- Holds batteries and electronics on the back of an exoskeleton's pelvic band; a lid closes it.
- Datum: middle of the face on the band; x across, y up, z away from the band.
- Band: M5 threads at x ±70, y -42 and 16.
- Batteries, 1.8 kg: 150 x 76 and 52 x 76 mm, 70 mm deep, side by side. A bar with a 3 mm foam cushion, to be squeezed to 2 mm, clamps them from outside by two M4 screws 232 mm apart.
- Two boards, 132 x 62 and 96 x 62 mm, with M3 screws 5 mm in from their corners.
- Cables run between batteries and boards, tied down at x -17 and 92.
- Top: two 16 mm buttons, each with a nut 19 mm across flats inside, and an 8 mm charging socket. Each side: a 15 mm leg connector with two screws 23 mm apart, and a 12 mm cable gland.
- Lid: four M4 screws at x ±126, y ±66, on a 3 mm foam gasket to be squeezed to 2 mm.
- Room: 300 x 180 mm; 100 mm deep with the lid.
- IP22.
- 100 a year.

So many seats, posts and openings in one box would need a costly mould, and 100 a year don't repay it. Sintered PA12 gives them all in one piece.

The batteries lie below and the boards above, which fits in 280 x 160 mm. Walls are 2.5 mm, the floor 3.5 mm. The walls end at 69 mm, so hands reach the wiring, and the lid covers the rest.

Each battery stands in a cradle 18 mm high with 0.3 mm of play a side. Ribs lift it 7.5 mm off the floor, clear of the M5 heads beneath. Two posts rise to 83 mm for the clamping bar, each tied to the side wall by a web.

Inside its outer edge the rim steps down by 2 mm to seat the 3 mm gasket. The lid stops on the land outside the gasket, so the squeeze doesn't depend on the screws. Bosses for the lid's screws run into the corners. Repeated opening would wear threads in nylon, so the holes for the lid's, bar's, boards' and connectors' screws are sized for heat-set inserts. Two 3 mm holes in the bottom wall let water out.

The two buttons' holes lie 50 mm off the band, 4 mm nearer to it than the charging socket and the leg connectors. The buttons' nuts measure 21.94 mm across corners. At 54 mm, in line with the rest, they would clear the ledge under the gasket by 0.03 mm, while sintering strays by some 0.3 mm, so they might jam. At 50 mm they clear it by 4 mm.

The part in FreeCAD (millimetres):

```python
"""Pack tray."""

import FreeCAD as App
import Part
from FreeCAD import Vector
from math import atan2, degrees

PUSH_PULL_BODY, PUSH_PULL_PITCH = 15, 23
PACK_W = 280
PACK_H = 160
PACK_R = 24
PACK_WALL = 2.5
PACK_FLOOR = 3.5
PACK_SEAM = 69
PACK_SCREWS = [(x, y) for x in (-70, 70) for y in (-42, 16)]
LID_SCREWS = [(x, y) for x in (-126, 126) for y in (-66, 66)]
PACK_LAND = 1.5
PACK_RIM = 5.5
GASKET_SEAT = 2
DRAIN_X = 110
DRAIN_D = 3
BATTERY_Y, BATTERY_Z, BATTERY_H, BATTERY_T = -34, 11, 76, 70  # in the main battery stand seven rows of four 18650 cells, with the protection board at one end
MAIN_BATTERY, RESERVE_BATTERY = (-31, 150), (78, 52)  # middle and length along x
BAR_POST = 116
BAR_Z = BATTERY_Z + BATTERY_T + 2
PACK_BOARD_Z, POWER_BOARD, MAIN_BOARD, PACK_BOARD_Y, PACK_BOARD_H = 12, (52, 132), (-68, 96), 42, 62  # middle and length
TIE_LUGS = (-17, 92)
TIE_Y = (6, 8.5)
TIE_Z = (38, 56)
PANEL_Z, SWITCH_X, STOP_X, JACK_X, PACK_PORT_Y, GLAND_Z = 54, -26, -100, -60, 36, 19
BUTTON_Z = 50  # the buttons' nuts, 21.94 across corners, clear the gasket's ledge by 4
UP, DOWN = Vector(0, 0, 1), Vector(0, 0, -1)


def bores(d, places, along, depth):
    """Round holes or pegs of one diameter from their mouths."""
    return [Part.makeCylinder(d / 2, depth, at, along) for at in places]


def level(places, z):
    return [Vector(x, y, z) for x, y in places]


def port_screws(side):
    """The two screws of a receptacle's flange, which clock its key."""
    return [pack_wall(side, PANEL_Z) + Vector(0, s * PUSH_PULL_PITCH / 2, 0) for s in (1, -1)]


def board_holes(length):
    return [(sx * (length / 2 - 5), sy * (PACK_BOARD_H / 2 - 5)) for sx in (-1, 1) for sy in (-1, 1)]


def block(x, y, z, length, width, height):
    """A box that stands on z with its middle at x, y."""
    return Part.makeBox(length, width, height, Vector(x - length / 2, y - width / 2, z))


def pack_wall(side, z):
    """A place on the waist pack's side wall."""
    return Vector(-side * PACK_W / 2, PACK_PORT_Y, z)


def pack_block(inset, z, height):
    """A block with an inset of the pack's outline."""
    box = block(0, 0, z, PACK_W - 2 * inset, PACK_H - 2 * inset, height)
    return box.makeFillet(PACK_R - inset, [e for e in box.Edges if e.BoundBox.ZLength > 1])


def pack_ring(outer, inner, z, height):
    """The band between two insets of the pack's outline."""
    return pack_block(outer, z, height).cut(pack_block(inner, z, height))


def lid_boss(x, y):
    """A boss that runs into the corner."""
    a, b, c = Vector(0, 6, 0), Vector(-6, 0, 0), Vector(0, -6, 0)
    sides = Part.makePolygon([c, Vector(10, -6, 0), Vector(10, 6, 0), a])
    outline = Part.Wire([Part.Arc(a, b, c).toShape()] + sides.Edges)
    boss = Part.Face(outline).extrude(Vector(0, 0, PACK_SEAM))
    turn = App.Rotation(UP, degrees(atan2(y / abs(y), x / abs(x))))
    return boss.transformed(App.Placement(Vector(x, y, PACK_FLOOR), turn).toMatrix())


tray = pack_block(0, 0, PACK_SEAM)
tray = tray.makeFillet(4, [e for e in tray.Edges if e.CenterOfMass.z < 0.01])
cavity = pack_block(PACK_WALL, PACK_FLOOR, PACK_SEAM)
for x, y in LID_SCREWS:  # bosses that run into the corners
    cavity = cavity.cut(lid_boss(x, y))
tray = tray.cut(cavity)

ledge_z = PACK_SEAM - GASKET_SEAT
tray = tray.fuse(pack_ring(PACK_LAND, PACK_RIM, ledge_z - 2, 2))
tray = tray.cut(pack_ring(PACK_LAND, PACK_RIM, ledge_z, GASKET_SEAT)).removeSplitter()

fittings = []
for x, length in (MAIN_BATTERY, RESERVE_BATTERY):  # a cradle for each battery
    cradle = block(x, BATTERY_Y, PACK_FLOOR, length + 4.6, BATTERY_H + 4.6, 18)
    fittings.append(cradle.cut(block(x, BATTERY_Y, PACK_FLOOR, length + 0.6, BATTERY_H + 0.6, 18)))
    for y in (-26, 4, 26):
        fittings.append(block(x, BATTERY_Y + y, PACK_FLOOR, length + 2, 4, BATTERY_Z - PACK_FLOOR))

posts = [(s * BAR_POST, BATTERY_Y) for s in (1, -1)]
fittings += bores(12, level(posts, PACK_FLOOR), UP, BAR_Z - PACK_FLOOR)
rib_end = PACK_W / 2 - 1
for s in (1, -1):
    fittings.append(block(s * (BAR_POST + rib_end) / 2, BATTERY_Y, PACK_FLOOR, rib_end - BAR_POST, 3, PACK_SEAM - 10))

stands = [(x + dx, PACK_BOARD_Y + dy) for x, length in (POWER_BOARD, MAIN_BOARD) for dx, dy in board_holes(length)]
fittings += bores(8, level(stands, PACK_FLOOR), UP, PACK_BOARD_Z - PACK_FLOOR)

tie_middle, tie_width = (TIE_Y[0] + TIE_Y[1]) / 2, TIE_Y[1] - TIE_Y[0]
for x in TIE_LUGS:  # lugs with bridges for cable ties
    lug = block(x, tie_middle, PACK_FLOOR - 2, 14, tie_width, TIE_Z[1] + 8 - (PACK_FLOOR - 2))
    lug = lug.makeFillet(2, [e for e in lug.Edges if e.BoundBox.ZMin > TIE_Z[1] and e.BoundBox.XLength < 1])
    for z in TIE_Z:
        for s in (1, -1):
            lug = lug.cut(block(x, tie_middle, z + s * 3.5 - 1.5, 6, tie_width + 2, 3))
    fittings.append(lug)

table = (bores(5, level(LID_SCREWS, PACK_SEAM) + level(posts, BAR_Z), DOWN, 11)
         + bores(4, level(stands, PACK_BOARD_Z), DOWN, 6)
         + bores(5.5, level(PACK_SCREWS, 0), UP, PACK_FLOOR)
         + bores(DRAIN_D, [Vector(s * DRAIN_X, -PACK_H / 2, PACK_FLOOR + 2) for s in (1, -1)], Vector(0, 1, 0), PACK_WALL))
for x, z, d in ((SWITCH_X, BUTTON_Z, 16.2), (STOP_X, BUTTON_Z, 16.2), (JACK_X, PANEL_Z, 8.2)):
    table += bores(d, [Vector(x, PACK_H / 2, z)], Vector(0, -1, 0), PACK_WALL)
for s in (1, -1):
    inward = Vector(s, 0, 0)
    fittings += bores(7.6, port_screws(s), inward, 7)
    table += (bores(12.2, [pack_wall(s, GLAND_Z)], inward, PACK_WALL)
              + bores(PUSH_PULL_BODY + 0.2, [pack_wall(s, PANEL_Z)], inward, PACK_WALL)
              + bores(4, port_screws(s), inward, 5.5))

tray = tray.fuse(fittings).removeSplitter()
result = tray.cut(table)
Part.show(result)
```
